Two sealed lead batteries in the tail of a low tugger vehicle need a removable lid that also completes the body's bevelled top edge. Taking the tail's end face as datum, the lid runs forward to a neighbouring lid that ends at 580 mm. It lies on a ledge from 0 to 32 mm and on a plate from 530 mm forward, both 2 mm below deck level, with M5 threads 115 mm each side of centre at 20 and 555 mm. The body is 350 mm wide; its side walls end 21.5 mm below deck level, and the bevel falls 20 mm at 50 degrees. A battery strap lies 2 mm below the lid's underside. The batteries must be vented, a hand may press with 100 N, and 150 lids are needed yearly for indoor use.

The lid is 2 mm DC01, which folds cleanly and fills the 2 mm between its seats and deck level. It is laser-cut, bent twice, brushed along its edges and powder-coated.

It is 578 mm long, which leaves a 2 mm seam to the next lid. Both long edges fold down 50 degrees to form the bevel, and end 0.2 mm above the side walls.

Those folds also carry the load. Between its seats the lid spans 498 mm. As a flat strip it would sag 5.8 mm under 100 N and touch the strap. With the shoulders its second moment of area rises from about 210 to 12,000 mm⁴, and the bending along its length falls to 0.1 mm. Between the shoulders the flat top, 316 mm wide, dishes by another 1.0 mm under a hand in its middle. Together that is 1.1 mm, so the lid clears the strap by 0.9 mm.

Two slots, 44 × 12 mm, take the fingers for lifting and vent the batteries. Four 5.5 mm holes take the M5 screws.

The model, in CadQuery:

```python
"""Battery lid. The tail's end face is at y = 1830, and forward is -y; z = 0 is deck level."""

import math
import cadquery as cq

SIDES = (1, -1)  # the vehicle's left (+x) and right; the nose is at y = 0
CLEAR = {2.5: 2.9, 3: 3.4, 4: 4.5, 5: 5.5, 6: 6.6, 8: 9}  # clearance holes, ISO 273 medium
WIDTH = 350
LENGTH = 1830
SKIN = 2
HALF = WIDTH / 2
SHOULDER = math.radians(50)
SHOULDER_H = 20
TOP_HALF = HALF - SHOULDER_H / math.tan(SHOULDER)
SEAM = 2
LID_SEAM = 1250
SLOT_L = 44
SLOT_W = 12
LID_SCREW_X = 115
BAY_SCREWS, TAIL_SCREWS = [[(s * LID_SCREW_X, y) for s in SIDES] for y in (LID_SEAM + 25, LENGTH - 20)]
REAR_Y = 1712

# Section of the bent sheet, with sharp corners
INNER_TOP_HALF = TOP_HALF - SKIN * math.tan(SHOULDER / 2)
INNER_HALF = HALF - SKIN * math.sin(SHOULDER)
INNER_LOW = -SHOULDER_H - SKIN * math.cos(SHOULDER)
LID_SECTION = [
    (HALF, -SHOULDER_H),
    (TOP_HALF, 0),
    (-TOP_HALF, 0),
    (-HALF, -SHOULDER_H),
    (-INNER_HALF, INNER_LOW),
    (-INNER_TOP_HALF, -SKIN),
    (INNER_TOP_HALF, -SKIN),
    (INNER_HALF, INNER_LOW),
]

lid = (
    cq.Workplane("XZ", origin=(0, LENGTH, 0))
    .polyline(LID_SECTION)
    .close()
    .extrude(LENGTH - LID_SEAM - SEAM)
)

# The inside bend radius is SKIN
lid = lid.edges("|Y").edges(">>Z[-2]").fillet(SKIN)
lid = lid.edges("|Y").edges(">Z").fillet(2 * SKIN)

result = (
    lid.copyWorkplane(cq.Workplane("XY"))
    .pushPoints([(s * 60, REAR_Y + 50) for s in SIDES])
    .slot2D(SLOT_L, SLOT_W)
    .cutBlind(-SKIN)  # finger slots; they vent the batteries
    .copyWorkplane(cq.Workplane("XY"))
    .pushPoints(BAY_SCREWS + TAIL_SCREWS)
    .circle(CLEAR[5] / 2)
    .cutBlind(-SKIN)
)
```
